- Holds an adjustable arm on a sprayer's upright boom.
- Datum: the axis on which the arm swings.
- Upright: 25 mm square steel tube; its faces lie 21.5 and 46.5 mm from the axis.
- Arm: 20 mm square tube, with an M6 bolt on the axis and an M5 locking screw 15 mm along it. Arm and upright are flush at the front.
- The user sets the arm with a spanner, anywhere from 5 degrees below to 45 degrees above square to the upright.
- Load: the arm, with its nozzle or sensor, weighs on it with under 2 N m. A plant or post may catch the arm's tip, 415 mm out, with 50 N fore or aft.
- Spray reaches it, and hands.
- 400 a year.

Because arm and upright are flush, one flat plate can lie against both. It is laser-cut from 8 mm S355, laps 20 mm over the upright's face and is welded there.

Round the axis it is a disc of 23 mm radius; toward the upright it is 36 mm high. A 6.6 mm hole takes the arm's bolt. A curved slot, 6 mm wide on a 15 mm radius, guides the locking screw, and its ends are the stops at -5 and 45 degrees. Six 5.5 mm holes lie on the rest of that circle.

A caught arm bends the plate flatwise. Between the holes nearest the upright, about 28 mm of height remain at the weakest section, so 50 x 428 / (28 x 8² / 6) = 72 MPa. Tumbling blunts the edges. The faces that arm and washers clamp stay free of powder, which would creep and let the arm sag.

The part in CadQuery (millimetres):

```python
"""Rosette."""

from math import cos, degrees, radians, sin
import cadquery as cq

CLEAR = {3: 3.4, 4: 4.5, 5: 5.5, 6: 6.6, 8: 9, 10: 11, 12: 13}  # ISO 273 clearance holes


def polar(radius, angle):
    return (radius * cos(radians(angle)), radius * sin(radians(angle)))


def circle_of(count, diameter, start=0):
    return [polar(diameter / 2, start + 360 * k / count) for k in range(count)]


POST = 25
ARM_U = 34
GUIDE_R = 15
GUIDE_W = 6
ROSETTE_R, ARM_RANGE = 23, (-5, 45)
ROSETTE_T, ROSETTE_ROOT, ROSETTE_LAP = 8, 36, 20  # the plate laps over the upright's front face


def arm_holes():
    """An arm's pivot, and the slot in which its locking screw swings."""
    play = degrees((GUIDE_W - 5) / 2 / GUIDE_R)
    start, end = ARM_RANGE[0] + play, ARM_RANGE[1] - play
    middle = (start + end) / 2
    inner, outer = GUIDE_R - GUIDE_W / 2, GUIDE_R + GUIDE_W / 2
    pivot = cq.Workplane("XY").circle(CLEAR[6] / 2).extrude(ROSETTE_T / 2, both=True)
    slot = (
        cq.Workplane("XY")
        .moveTo(*polar(outer, start))
        .threePointArc(polar(outer, middle), polar(outer, end))
        .tangentArcPoint(polar(inner, end), relative=False)
        .threePointArc(polar(inner, middle), polar(inner, start))
        .tangentArcPoint(polar(outer, start), relative=False)
        .close()
        .extrude(ROSETTE_T / 2, both=True)
    )
    return pivot.union(slot)


PLATE_ROOT = POST / 2 - ROSETTE_LAP - ARM_U
ROSETTE_HOLES = circle_of(8, 2 * GUIDE_R)[2:]

rosette = (
    cq.Workplane("XY")
    .circle(ROSETTE_R)
    .extrude(ROSETTE_T / 2, both=True)
    .union(cq.Workplane("XY").box(-PLATE_ROOT, ROSETTE_ROOT, ROSETTE_T).translate((PLATE_ROOT / 2, 0, 0)))
    .cut(arm_holes())
    .cut(cq.Workplane("XY").pushPoints(ROSETTE_HOLES).circle(CLEAR[5] / 2).extrude(ROSETTE_T / 2, both=True))
)

result = rosette
```
